After winding, every slot of a motor stator has to be closed towards the rotor, so that no wire can reach the air gap. Twelve are needed per motor, 360,000 a year.

Requirements, with radii from the motor axis at mid-slot:
- The slot's mouth is 2.5 mm wide.
- Film lips of the slot's liner flank the mouth; their free edges reach radius 28.84 mm.
- At that level there are 7.8 mm between the liner's flanks.
- The nearest wire leaves room out to radius 29.1 mm.
- The stack is 44 mm long, and the liner stands 3 mm out at each end.
- It goes in lengthwise from one end, past finished coils.
- It must stay put by itself until resin is poured.
- Insulating, up to 130 °C.

A flat strip does this job: polyester film 0.3 mm thick, cut on a steel-rule die. It is thin enough for the gap between lips and wire, yet stiff enough to be pushed in from one end.

The width of 7.5 mm leaves about 0.15 mm at each flank and overlaps the 2.5 mm mouth by 2.5 mm on both sides. The length of 50 mm matches the liner, including its 3 mm overhangs.

The strip's inner face lies at 28.8 mm, slightly inside the lips' free edges. It therefore springs the lips a little, and they hold it until the resin sets. Corners of 0.5 mm radius keep the leading end from catching.

CAD program (FreeCAD, mm):

```python
"""Slot wedge. z = 0 is its inner face, 28.8 mm from the motor axis, and z points outward; y runs along the slot."""

import FreeCAD as App
import Part
from FreeCAD import Vector

SHEET_T = 0.5
SHEETS = 88
STACK = SHEETS * SHEET_T
LINER_OVER = 3
WEDGE_W = 7.5
WEDGE_T = 0.3
WEDGE_NOSE = 0.5


def make_slot_wedge():
    """Pushed in between the liner's lips and the finished coils, it closes the slot's mouth."""
    length = STACK + 2 * LINER_OVER
    wedge = Part.makeBox(WEDGE_W, length, WEDGE_T, Vector(-WEDGE_W / 2, -length / 2, 0))
    corners = [e for e in wedge.Edges if abs(e.CenterOfMass.z - WEDGE_T / 2) < 1e-6]
    return wedge.makeFillet(WEDGE_NOSE, corners)


result = make_slot_wedge()
Part.show(result)
```
